This is the top or bottom member of a framed cleaning door on a hen house; each door takes two, or 6,000 a year. The door's two upright stiles are 28 mm wide and 16 mm thick, with their outer edges 542 mm apart and their ends cut at 45°. Their inner edges have a groove 8 mm wide and 8 mm deep, and the boards that fill the door are 7.8 mm thick. The door weighs about 1.2 kg, hangs from one stile and is opened weekly in all weathers.

The stiles end at 45°, so the rail does too, and it has to share their 28 x 16 mm section for the faces and grooves to meet. It is 542 mm long on its outer edge and 486 mm on its inner one.

The mitre lets the 8 x 8 mm groove run right through without showing at the door's edge. It also gives each corner a glue face of about 540 mm² (39.6 × 16 mm, less the groove), which is ample for a 12 N door.

I use spruce from the frame moulding. Two saw cuts and the stain finish it. There are no holes, as the hinges and the knob belong on the stiles. The section is the same front and back, so one piece turned round serves at the top and at the bottom.

The part in CadQuery (millimetres):

```python
"""Door rail."""

from math import radians, tan
import cadquery as cq

FRAME = 28
THICK = 16
LEG = 40  # width of legs and rafters
GROOVE = 8
GAP = 2
WIDTH = 660
GABLE = WIDTH - 2 * THICK
GABLE_SPAN = GABLE - 2 * LEG
DOOR_W = GABLE_SPAN - 3 * GAP

length = DOOR_W
mitre = 45
inset = FRAME * tan(radians(mitre))

rail = (
    cq.Workplane("XY")
    .polyline([
        (-length / 2, 0),
        (length / 2, 0),
        (length / 2 - inset, FRAME),
        (-length / 2 + inset, FRAME),
    ])
    .close()
    .extrude(THICK / 2, both=True)
)

# Grooved in the edge at y = FRAME
groove = (
    cq.Workplane("XY", origin=(0, FRAME - GROOVE, 0))
    .box(length, GROOVE, GROOVE, centered=(True, False, True))
)

result = rail.cut(groove)
```
